- Job: join a front castor to the welded frame of an 80 kg display robot.
- Datum: the castor's swivel axis; x outboard, y rearward.
- Castor: top plate 100 x 85 mm, four M8 holes at 80 x 60 mm, offered up from below.
- Frame: 25 x 25 mm steel tubes on three sides, their undersides level. Their inner faces lie at x = +87, x = -67 and y = -47. The rear side is open.
- The bolt heads lie on top, between the tubes, and need a socket.
- Load: 400 N upward when the robot is about to tip forward, 38 mm off the axis in any direction because the wheel trails.
- The left and right corners mirror each other.
- Wet road dirt reaches it.
- 40 a year.

A flat plate under the tubes does the job. It can be welded along three sides and gives the castor a level seat. S235 welds readily to the frame, and the laser cuts outline and holes in one go.

The plate is 178 x 106 mm. It laps 12 mm under each side tube and 14 mm under the front one, so its edges end near the tubes' middles and leave room for a weld.

The trailing wheel adds 400 x 38 = 15 N m, which puts most of the load on one pair of bolts. The plate has a 56 mm window over the swivel. If only the side tubes held it, it would bend with about 9 N m beside that window, where 54 mm of its width is left. In 3 mm steel that is about 115 MPa, half the yield.

The bolt holes are 9 mm. Nothing on the plate has an upper or lower side, so turned over it fits the other corner.

The part in FreeCAD (millimetres):

```python
"""Castor pad."""

import FreeCAD as App
import Part
from FreeCAD import Vector

CASTOR_HOLES = (80, 60)
CLEAR = {3: 3.4, 4: 4.5, 5: 5.5, 6: 6.6, 8: 9}  # clearance holes
PLATE_T = 3
PAD_SIZE, PAD_AT, PAD_WINDOW = (178, 106), (10, -8), 56  # front castor plate about the swivel

corner = Vector(PAD_AT[0] - PAD_SIZE[0] / 2, PAD_AT[1] - PAD_SIZE[1] / 2, -PLATE_T / 2)
pad = Part.makeBox(PAD_SIZE[0], PAD_SIZE[1], PLATE_T, corner)
upright = [e for e in pad.Edges if e.BoundBox.ZLength > PLATE_T / 2]
pad = pad.makeFillet(6, upright)

cuts = [Part.makeCylinder(PAD_WINDOW / 2, PLATE_T + 2, Vector(0, 0, -PLATE_T / 2 - 1))]
for x in (-CASTOR_HOLES[0] / 2, CASTOR_HOLES[0] / 2):  # the castor's plate holes, 80 x 60
    for y in (-CASTOR_HOLES[1] / 2, CASTOR_HOLES[1] / 2):
        cuts.append(Part.makeCylinder(CLEAR[8] / 2, PLATE_T + 2, Vector(x, y, -PLATE_T / 2 - 1)))

result = pad.cut(cuts)
Part.show(result)
```
